Base of a 112 kg (laden) indoor robot; 1,000 a year. Datum: floor, midway between the drive wheels; front is -x; mm.

- Bogie pins, 15 diameter: (-76, ±152), 114 high, between eyes 28 apart; 390 N each, doubled over joints.
- Bogie screws, M6, tightened from below through the floor once the pins are in: x -88 and -64, y ±130 and ±174.
- Rear casters: (170, ±80), plates 65 high, M6 on a 48 square, sweep radius 44; 160 N each, doubled likewise.
- Front casters swing through at (-182, ±51), same sweep; the bogies tip on their pins by 4.5 degrees nose down and 1.5 nose up.
- Drive wheels: 145 diameter, 200 to 236 out. Inboard on the same axle, 72.5 high at x 0: rocker and reducer, radius 47, from 160 out; motor, 60 square, 36 to 166 out.
- Deck posts, M12: (-146, ±175), (111, ±181), 45 high.
- Springs and buffers, M5, 45 high: (67, ±174), (85, ±174), (-131, ±120).
- Amplifiers, M4, 40 high: x 80, y ±67, ±81, ±151; they need cooling.
- Board, M3, 83 high: (134, ±80), (182, ±45). Battery tray, M4, 83 high: (-188, ±106), (-60, ±80).
- Scanner, M4, 60 high: (-222, ±7).
- Rear panel, M4, 45 high: radius 222, at 0 and ±51 degrees.
- Floor camera sees through the centre.
- Bumpers: radius 243.5, 25 to 44 high.
- No welding.

Seats at five heights, two pin supports and two caster rooms in one piece call for a casting. At 1,000 a year I choose sand-cast A356 and machine only where something sits.

The floor is 7 mm thick, from 25 to 32 above ground, inside an 8 mm rim that carries the bumpers. Two ribs, 7 thick, cross it on either side of the camera's window. Each rear caster turns in a cored dome of radius 47, 3 more than its sweep. The dome's roof is 9 mm after facing, enough for the M6 threads. The front casters move with their bogies, so they get open wells.

The pedestals are 40 x 26, which leaves about 1 mm to each eye for a bush flange and play. Both bores are reamed in one line, because that line sets the wheels' toe and camber. The amplifiers stand on one long pad, faced flat, that draws their heat into the floor. Drafted walls of 2 degrees let the pattern out, and low ribs help to feed thick places.

The model, in CadQuery:

```python
"""Chassis."""

from math import cos, radians, sin, tan
import cadquery as cq

BOTH = (-1, 1)  # left and right in y, front and rear in x
PITCH = {3: 0.5, 4: 0.7, 5: 0.8, 6: 1.0, 8: 1.25, 12: 1.75}
CLEAR = {3: 3.4, 4: 4.5, 5: 5.5, 6: 6.6, 8: 9.0}
LEAD_IN = 0.5


def pair(x, y):
    return [(x, s * y) for s in BOTH]


def four(x, y):
    return pair(-x, y) + pair(x, y)


def polar(r, degrees):
    return r * cos(radians(degrees)), r * sin(radians(degrees))


SKIRT_Z0 = 45
PANEL_FEET = [(222, -51), (222, 0), (222, 51)]  # radius and angle
BUMPER_Z1 = 44
CLEARANCE = 25
FLOOR_Z, PAD_Z, RIM_R, RIM_T, CAST_DRAFT, CAST_FILLET = 32, 40, 243.5, 8, 2, 3
CAST_SLOPE = tan(radians(CAST_DRAFT))
FRONT_CASTERS, REAR_CASTERS = pair(-182, 51), pair(170, 80)
CASTER_H = 65
CASTER_HOLES = 48
DOME_R, DOME_WALL, DOME_Z, CASTER_SEAT_D = 47, 7, 74, 84
WELL_R, WELL_SLOT, WELL_BACK = 46, 8, 2  # in which a front caster swivels, and swings with its bogie
BOSS_Z, BOSS_D, BOARD_BOSSES, TRAY_LEGS = 83, 13, pair(134, 80) + pair(182, 45), pair(-188, 106) + pair(-60, 80)
CAMERA_WINDOW = (60, 72)
RIB_X, RIB_T, RIB_L = 39, 7, 290
POSTS = pair(-146, 175) + pair(111, 181)
POST_STUD = 12
POST_Z = 45
SCANNER_X, SCANNER_Z, SCANNER_EARS = -222, 60, 7
AMP_X = 80
LONG_AMP_L, SHORT_AMP_L, SHORT_AMP_Y = 144, 80, 116  # the wheel amplifier lies between safety controller and lift amplifier
AMP_SCREWS = [(AMP_X, y + s * (length / 2 - 5)) for y, length in ((-SHORT_AMP_Y, SHORT_AMP_L), (0, LONG_AMP_L), (SHORT_AMP_Y, SHORT_AMP_L)) for s in BOTH]
ROCKER_X = -76
ROCKER_Z = 114
ROCKER_T = 16
NOSE_SCREW_X = 12
PEDESTAL_Y, PEDESTAL, PEDESTAL_Z, PEDESTAL_RELIEF = 152, (40, 26), ROCKER_Z + 17, (40, 20)
ROCKER_BUSH = (15, 17, 17, 23)
NOSE_GAP = 1.1  # a bush's flange and its play
ROCKER_Y, LUG_Y = [PEDESTAL_Y - s * ((PEDESTAL[1] + ROCKER_T) / 2 + NOSE_GAP) for s in BOTH]
ROCKER_SPRINGS = pair(67, ROCKER_Y)
ROCKER_BUFFERS = pair(85, ROCKER_Y) + pair(-131, 120)  # under the rockers' tails and the caster arms


def placed(body, points, z=0):
    """Copies of a body at the points."""
    shape = body.val()
    return cq.Workplane(origin=(0, 0, z)).pushPoints(points).eachpoint(lambda loc: shape.moved(loc))


def rod(d, z0, z1, points=((0, 0),)):
    return cq.Workplane(origin=(0, 0, z0)).pushPoints(points).circle(d / 2).extrude(z1 - z0)


def rounded(x, y, r):
    return cq.Sketch().rect(x, y).vertices().fillet(r)


def tapped(points, z, size, thread):
    """A blind hole is drilled four pitches deeper than its thread."""
    r = round(size - PITCH[size] + 0.01, 1) / 2
    depth = thread + 4 * PITCH[size]
    side = [(0, 0), (size / 2, 0), (size / 2, -thread), (r, -thread), (r, -depth), (0, -depth - r / tan(radians(59)))]
    return placed(cq.Workplane("XZ").polyline(side).close().revolve(360, (0, 0), (0, 1)), points, z)


def reamed(x, y, z, d, length):
    """A bore along y with lead-ins at both ends."""
    r, end = d / 2, length / 2
    side = [(0, -end), (r + LEAD_IN, -end), (r, LEAD_IN - end), (r, end - LEAD_IN), (r + LEAD_IN, end), (0, end)]
    return cq.Workplane("XY", origin=(x, y, z)).polyline(side).close().revolve(360, (0, 0), (0, 1))


CASTER_PLATE_HOLES = four(CASTER_HOLES / 2, CASTER_HOLES / 2)
REAR_CASTER_SCREWS = [(x + u, y + v) for x, y in REAR_CASTERS for u, v in CASTER_PLATE_HOLES]
SCANNER_SCREWS = pair(SCANNER_X, SCANNER_EARS)
PANEL_SCREWS = [polar(*foot) for foot in PANEL_FEET]
PEDESTALS = pair(ROCKER_X, PEDESTAL_Y)
PEDESTAL_SIDES = [(x, y + s * (PEDESTAL[1] + PEDESTAL_RELIEF[1]) / 2) for x, y in PEDESTALS for s in BOTH]
TOOLING_FOOT, TOOLING_FOOT_D = (180, 0), 13  # the casting lies on it and on the pedestals for its first cuts; a stub stays
CHASSIS_PADS = (
    [(p, 36, FLOOR_Z, POST_Z) for p in POSTS]
    + [(p, 20, FLOOR_Z, POST_Z) for p in ROCKER_BUFFERS + ROCKER_SPRINGS]
    + [(p, BOSS_D, FLOOR_Z, SKIRT_Z0) for p in PANEL_SCREWS]
    + [((SCANNER_X - 3, 0), 26, FLOOR_Z, SCANNER_Z), (TOOLING_FOOT, TOOLING_FOOT_D, FLOOR_Z, POST_Z)]
    + [(p, BOSS_D, FLOOR_Z, BOSS_Z) for p in TRAY_LEGS]
    + [(p, BOSS_D, DOME_Z, BOSS_Z) for p in BOARD_BOSSES]
)
DOME_WEBS = pair(223, 71) + pair(197, 127)  # they fill the wedges between domes and rim
COLD_PAD = (34, 316)  # under the amplifiers
FEED_RIB_W, FEED_RIB_Z = 12, 37  # low ribs feed the front legs from the risers on the buffers' pads, and the tooling foot from the gate
FEED_RIBS = [*zip(TRAY_LEGS[:2], ROCKER_BUFFERS[2:]), (TOOLING_FOOT, (RIM_R - RIM_T / 2, 0))]
CHASSIS_TOP_HOLES = [  # places, height, thread and its depth
    (ROCKER_BUFFERS + ROCKER_SPRINGS, POST_Z, 5, 10),
    (AMP_SCREWS, PAD_Z, 4, 9),
    (PANEL_SCREWS, SKIRT_Z0, 4, 10),
    (SCANNER_SCREWS, SCANNER_Z, 4, 10),
    (TRAY_LEGS, BOSS_Z, 4, 10),
    (BOARD_BOSSES, BOSS_Z, 3, 8),
]
DRAINS = pair(-56, 106) + pair(125, 145)  # they also hold the casting on the mill's fixture
NOSE_SCREWS = [(ROCKER_X + k * NOSE_SCREW_X, s * y) for s in BOTH for y in (LUG_Y, ROCKER_Y) for k in BOTH]
CHASSIS_THROUGH_HOLES = [  # diameter, lower and upper end, places
    (6, CASTER_H, DOME_Z, REAR_CASTER_SCREWS),
    (CLEAR[6], CLEARANCE, FLOOR_Z, DRAINS),
    (POST_STUD, CLEARANCE, POST_Z, POSTS),
    (6, ROCKER_Z + 6, PEDESTAL_Z, PEDESTALS),
    (9, CLEARANCE, FLOOR_Z, NOSE_SCREWS),  # for a driver
]


def cast_boss(d, z0, z1, crown=0):
    """A drafted round pad with a fillet at its root; d is its diameter at the root."""
    r, foot = d / 2, d / 2 + CAST_FILLET + 0.2
    points = [(0, z0 - 1), (foot, z0 - 1), (foot, z0 - 0.1), (r, z0 - 0.1), (r - (z1 - z0) * CAST_SLOPE, z1), (0, z1)]
    section = (
        cq.Sketch()
        .polygon([*points, points[0]])
        .vertices(cq.selectors.NearestToPointSelector((r, z0, 0)))
        .fillet(CAST_FILLET)
    )
    if crown:
        section = section.reset().vertices(cq.selectors.NearestToPointSelector((r, z1, 0))).fillet(crown)
    return cq.Workplane("XZ").placeSketch(section).revolve(360, (0, 0), (0, 1))


def cast_rib(start, end):
    """A drafted feeding rib on the floor, with fillets at its root."""
    way = cq.Vector(*end, 0) - cq.Vector(*start, 0)
    r, foot = FEED_RIB_W / 2, FEED_RIB_W / 2 + CAST_FILLET + 0.2
    side = [(foot, FLOOR_Z - 1), (foot, FLOOR_Z - 0.1), (r, FLOOR_Z - 0.1), (r - (FEED_RIB_Z - FLOOR_Z) * CAST_SLOPE, FEED_RIB_Z)]
    section = (
        cq.Sketch()
        .polygon([*side, *[(-x, z) for x, z in side[::-1]], side[0]])
        .vertices(cq.selectors.BoxSelector((-r - 0.1, FLOOR_Z - 0.2, -1), (r + 0.1, FLOOR_Z, 1)))
        .fillet(CAST_FILLET)
    )
    plane = cq.Plane(origin=(*start, 0), xDir=cq.Vector(0, 0, 1).cross(way), normal=way)
    return cq.Workplane(plane).placeSketch(section).extrude(way.Length)


def cast_pedestal():
    """With stock on both sides, and a fillet at its root."""
    x, y = PEDESTAL[0], PEDESTAL[1] + 10
    base = cq.Workplane(origin=(0, 0, FLOOR_Z - 1)).rect(x + 8, y + 8).extrude(0.9)
    root = cq.selectors.BoxSelector((-x / 2 - 1, -y / 2 - 1, FLOOR_Z - 0.2), (x / 2 + 1, y / 2 + 1, FLOOR_Z), boundingbox=True)
    top = cq.selectors.BoxSelector((-x, -y, PEDESTAL_Z - 0.1), (x, y, PEDESTAL_Z + 0.1), boundingbox=True)
    return (
        cq.Workplane(origin=(0, 0, FLOOR_Z - 0.1))
        .placeSketch(rounded(x, y, 7))
        .extrude(PEDESTAL_Z - FLOOR_Z + 0.1, taper=CAST_DRAFT)
        .union(base)
        .edges(root + top)
        .fillet(CAST_FILLET)
    )


def caster_room():
    """The cored dome in which a rear caster swivels."""
    return (
        cq.Workplane(origin=(0, 0, CLEARANCE))
        .circle(DOME_R)
        .extrude(CASTER_H - 2 - CLEARANCE, taper=CAST_DRAFT)
        .faces(">Z")
        .edges()
        .fillet(CAST_FILLET)
    )


def chassis_casting():
    """The sand casting without its cores."""
    casting = rod(2 * RIM_R + 10, CLEARANCE, FLOOR_Z)
    for x, (w, length), top in ((-RIB_X, (RIB_T, RIB_L), BUMPER_Z1), (RIB_X, (RIB_T, RIB_L), BUMPER_Z1), (AMP_X, COLD_PAD, PAD_Z)):
        rib = cq.Workplane(origin=(x, 0, FLOOR_Z)).placeSketch(rounded(w, length, 3)).extrude(top - FLOOR_Z, taper=CAST_DRAFT)
        root = cq.selectors.BoxSelector(
            (x - w / 2 - 1, -length / 2 - 1, FLOOR_Z - 1), (x + w / 2 + 1, length / 2 + 1, FLOOR_Z + 1), boundingbox=True
        )
        casting = casting.union(rib).edges(root).fillet(CAST_FILLET)

    # rim
    inside = RIM_R - RIM_T
    points = [
        (inside - 5, FLOOR_Z - 1),
        (RIM_R + 2, FLOOR_Z - 1),
        (RIM_R + 2, BUMPER_Z1),
        (inside + 0.5, BUMPER_Z1),
        (inside, FLOOR_Z - 0.1),
        (inside - 5, FLOOR_Z - 0.1),
    ]
    rim = (
        cq.Sketch()
        .polygon([*points, points[0]])
        .vertices(cq.selectors.NearestToPointSelector((inside, FLOOR_Z, 0)))
        .fillet(CAST_FILLET + 1)
    )
    casting = casting.union(cq.Workplane("YZ").placeSketch(rim).revolve(360, (0, 0), (0, 1)))

    casting = casting.union(placed(cast_pedestal(), PEDESTALS))
    casting = casting.union(placed(cast_boss(2 * (DOME_R + DOME_WALL), FLOOR_Z, DOME_Z, 5), REAR_CASTERS))
    casting = casting.union(placed(cast_boss(16, FLOOR_Z, BUMPER_Z1 - 1), DOME_WEBS))
    pads = cq.Workplane()
    for p, d, z0, z1 in CHASSIS_PADS:
        pads.add(cast_boss(d + 2 * (z1 - z0) * CAST_SLOPE, z0, z1).translate((*p, 0)))
    casting = casting.union(pads)
    ribs = cq.Workplane()
    for ends in FEED_RIBS:
        ribs.add(cast_rib(*ends))
    casting = casting.union(ribs)

    # drafted outside
    z1 = CLEARANCE + PEDESTAL_Z
    outside = [(0, CLEARANCE), (RIM_R, CLEARANCE), (RIM_R - PEDESTAL_Z * CAST_SLOPE, z1), (0, z1)]
    casting = casting.intersect(cq.Workplane("YZ").polyline(outside).close().revolve(360, (0, 0), (0, 1)))

    height = BUMPER_Z1 - CLEARANCE + 1
    for at, (w, length) in [((0, 0), CAMERA_WINDOW)] + [((0, s * (y + 50)), (w, 100)) for s in BOTH for y, w in ((155, 108), (196, 160))]:  # camera, rockers, wheels
        casting = casting.cut(
            cq.Workplane(origin=(*at, CLEARANCE)).placeSketch(rounded(w, length, 8)).extrude(height, taper=-CAST_DRAFT)
        )
    for x, y in FRONT_CASTERS:
        casting = casting.cut(
            cq.Workplane(origin=(x + WELL_BACK, y, CLEARANCE))
            .slot2D(WELL_SLOT + 2 * WELL_R, 2 * WELL_R)
            .extrude(height, taper=-CAST_DRAFT)
        )
    return casting


chassis = (
    chassis_casting()
    .cut(placed(caster_room(), REAR_CASTERS))
    .cut(rod(CASTER_SEAT_D, CASTER_H - 3, CASTER_H, REAR_CASTERS))
)

# sides of the pedestals
chassis = chassis.cut(
    cq.Workplane(origin=(0, 0, FLOOR_Z - 1))
    .pushPoints(PEDESTAL_SIDES)
    .slot2D(sum(PEDESTAL_RELIEF), PEDESTAL_RELIEF[1])
    .extrude(PEDESTAL_Z)
)

for hole in CHASSIS_TOP_HOLES:
    chassis = chassis.cut(tapped(*hole))
for hole in CHASSIS_THROUGH_HOLES:
    chassis = chassis.cut(rod(*hole))
for x, y in PEDESTALS:
    chassis = chassis.cut(reamed(x, y, ROCKER_Z, ROCKER_BUSH[0], PEDESTAL[1]))

result = chassis
```
